The owner of a pool cleaner aims its rear water jet by turning a small nozzle, which must then stay put and not leak at 2.2 bar. This part holds the nozzle in its socket. Depths are from the socket's outer face: the seat is at 13 mm; the nozzle's flange, 13.6 mm across, lies on an O-ring of 1.5 mm cord, with its outer side at 9.6 mm when the ring is rightly squeezed. The nozzle's stem, 9.3 mm across at the flange, sticks out 12 mm beyond the face. The socket is tapped M16 x 1.5 to a depth of 8.5 mm; from there to the seat its bore is 14.2 mm across. It should loosen and tighten with an ordinary spanner, in chlorinated water and sun. One per cleaner, 20,000 a year.

A hollow gland nut lets the stem pass and presses evenly on the flange. At 2.2 bar over a 13 mm seal the water pushes with only 0.22 × 133 = 29 N, so plastic is ample, and acetal neither rusts nor seizes in its thread. Free chlorine does attack it slowly, and sun chalks and cracks a plain grade, so the nut must be moulded in a black, UV-stabilised copolymer, and replaced if its surface cracks. The blank is injection moulded with stock on the shank, and a lathe then cuts the M16 x 1.5 thread and the relief, which gives a clean thread with no parting line across it. The nose is 14 mm across, so it passes the thread and reaches the flange. A relief 2.5 mm long under the head gives the tool its run-out. The head is 20 mm square and 4.6 mm high, for a spanner. It stands 0.6 mm off the face when the ring is squeezed by a fifth, so the nut always bears on the flange first. The bore starts at 9.5 mm and widens outward for draft.

The part in build123d (millimetres):

```python
"""Jet nut. Square gland nut, M16 x 1.5, which squeezes the jet's flange on its seal. z points out of the socket, whose outer face is at z = 164."""

import math
from build123d import *

SLIGHT = math.tan(math.radians(0.6))  # draft of ribs, bores and long walls
JET_SEAT = 151
JET_THREAD = 16
NUT_X = 164.6
NUT_SQUARE = 20
NUT_RELIEF = 2.5


def outline(points, at=Plane.XY, inset=0.0):
    """A closed line through corners (u, v) or (u, v, radius), moved inward by inset."""
    spots = [Vector(*p[:2]) for p in points]
    way = math.copysign(1, sum(a.cross(b).Z for a, b in zip(spots, spots[1:] + spots[:1])))
    bends = []
    for k, p in enumerate(spots):
        a, b = (p - spots[k - 1]).normalized(), (spots[(k + 1) % len(spots)] - p).normalized()
        p += Vector(-a.Y - b.Y, a.X + b.X) * (way * inset / (1 + a.dot(b)))
        turn = math.atan2(a.cross(b).Z, a.dot(b))
        if len(points[k]) > 2 and abs(turn) > 1e-6:
            radius = max(points[k][2] - inset * math.copysign(1, turn * way), 0.3)
            reach = radius * math.tan(abs(turn) / 2)
            bends.append([p - a * reach, p + (b - a).normalized() * (radius / math.cos(turn / 2) - radius), p + b * reach])
        else:
            bends.append([p])
    edges = []
    for bend, following in zip(bends, bends[1:] + bends[:1]):
        if len(bend) == 3:
            edges.append(Edge.make_three_point_arc(*bend))
        if (following[0] - bend[-1]).length > 1e-4:
            edges.append(Edge.make_line(bend[-1], following[0]))
    return at * Wire(edges)


def slab(points, *levels, at=Plane.XY, smooth=False):
    """An outline drawn through levels, each a height or (height, inset): an extrusion, with draft or chamfers."""
    levels = [v if isinstance(v, tuple) else (v, 0) for v in levels]
    wires = [outline(points, at.offset(height), inset) for height, inset in levels]
    if len(levels) == 2 and levels[0][1] == levels[1][1]:
        return Solid.extrude(Face(wires[0]), at.z_dir * (levels[1][0] - levels[0][0]))
    return Solid.make_loft(wires, ruled=not smooth)


def turned(points, at=Plane.XY):
    """A profile (r, z), revolved about the z of at."""
    return at * Solid.revolve(Face(outline(points, Plane.XZ)), 360, Axis.Z)


def rod(d, start, end, at=Plane.XY, draft=0.0):
    """A round pin of diameter d at start, which narrows by draft toward its end."""
    return turned([(0, start), (d / 2, start), (d / 2 - draft * abs(end - start), end), (0, end)], at)


def box(u0, u1, v0, v1, radius=0):
    return [(u, v, radius)[:3 if radius else 2] for u, v in ((u0, v0), (u1, v0), (u1, v1), (u0, v1))]


JET_FLANGE = (JET_SEAT + 1.2, JET_SEAT + 3.4)

start, radius = JET_FLANGE[1], JET_THREAD / 2
with BuildPart() as nut:
    add(turned([(4.75, start), (7, start), (7, start + 1.4), (radius, start + 2.4), (radius, NUT_X - NUT_RELIEF), (radius - 1.1, NUT_X - NUT_RELIEF), (radius - 1.1, NUT_X), (4.88, NUT_X)]))
    add(slab(box(-NUT_SQUARE / 2, NUT_SQUARE / 2, -NUT_SQUARE / 2, NUT_SQUARE / 2, 3), (NUT_X, 0), (NUT_X + 4.6, 0.1)))
    add(rod(9.76, NUT_X, NUT_X + 6, draft=-SLIGHT), mode=Mode.SUBTRACT)

result = nut.part
```
